We need the piece that joins a drive wheel's aluminium hub to its steel shaft.

Take z = 0 at the shaft's shoulder, which is 17 mm across. Above it the shaft is 14.98 mm in diameter and ends at z = 32. A 5 x 5 x 30 parallel key stands 2 mm proud of it. The hub has a seat of 32 mm diameter from z = 0 to its top face at z = 33, in a boss of 52 mm. A washer of 28 mm, pulled down by a screw in the shaft's end, must clamp your part against the shoulder and not touch the shaft.

Torque reaches 60 N m and reverses. The side load is up to 1.8 kN. The wheel must come off the shaft for service, but your part stays in the hub. Dusty air, some dripping water. 200 a year.

At 60 N m the key pushes with 60 / 0.0075 = 8 kN on about 25 x 2 mm, or 160 MPa. Reversing loads would soon hammer a keyway loose in aluminium, so this part is 42CrMo4, nickel plated.

It is turned and bored in one chucking, faced, and the keyway broached right through. The keyway's floor lies 9.8 mm from the axis, 0.3 above the key, and leaves 6.2 mm of wall.

The outside is 32.06 mm. Pressed into the hub, 0.06 mm of interference gives about 44 MPa, and with friction of 0.12 it holds 44 x π x 32 x 31 x 0.12 x 0.016 = 260 N m, four times the need. The first 1.5 mm tapers from 31 mm to start the press straight.

At 33 mm long it stands 1 mm past the shaft's end, so the washer clamps the bush alone.

CAD program (FreeCAD, mm):

```python
"""Hub bush. Here z counts from the hub's underside, so the shaft's shoulder lies at z = 2."""

import FreeCAD as App
import Part
from FreeCAD import Vector

WHEEL_H = 35
HUB_BORE = 15
HUB_BUSH = 32
HUB_FLOOR = 2
KEY_W = 5
KEY_OVER = 2.3
PRESS = 0.02  # a third of the bush's interference in the hub


def block(xs, ys, zs):
    corner = Vector(min(xs), min(ys), min(zs))
    return Part.makeBox(max(xs) - min(xs), max(ys) - min(ys), max(zs) - min(zs), corner)


def both(width):
    return (-width / 2, width / 2)


def turned(*profile):
    """Revolves a profile of (diameter, z) about z."""
    points = [Vector(d / 2, 0, z) for d, z in profile]
    half = Part.Face(Part.makePolygon(points + points[:1]))
    return half.revolve(Vector(0, 0, 0), Vector(0, 0, 1), 360)


BUSH_D = HUB_BUSH + 3 * PRESS
BUSH_PROFILE = [(HUB_BORE + 0.6, HUB_FLOOR), (HUB_BUSH - 1, HUB_FLOOR), (BUSH_D, HUB_FLOOR + 1.5), (BUSH_D, WHEEL_H), (HUB_BORE, WHEEL_H), (HUB_BORE, HUB_FLOOR + 0.3)]


def make_hub_bush():  # it takes the key, and is clamped between the shaft's shoulder and the washer
    bush = turned(*BUSH_PROFILE)
    return bush.cut(block((0, HUB_BORE / 2 + KEY_OVER), both(KEY_W), (0, WHEEL_H)))


result = make_hub_bush()
Part.show(result)
```
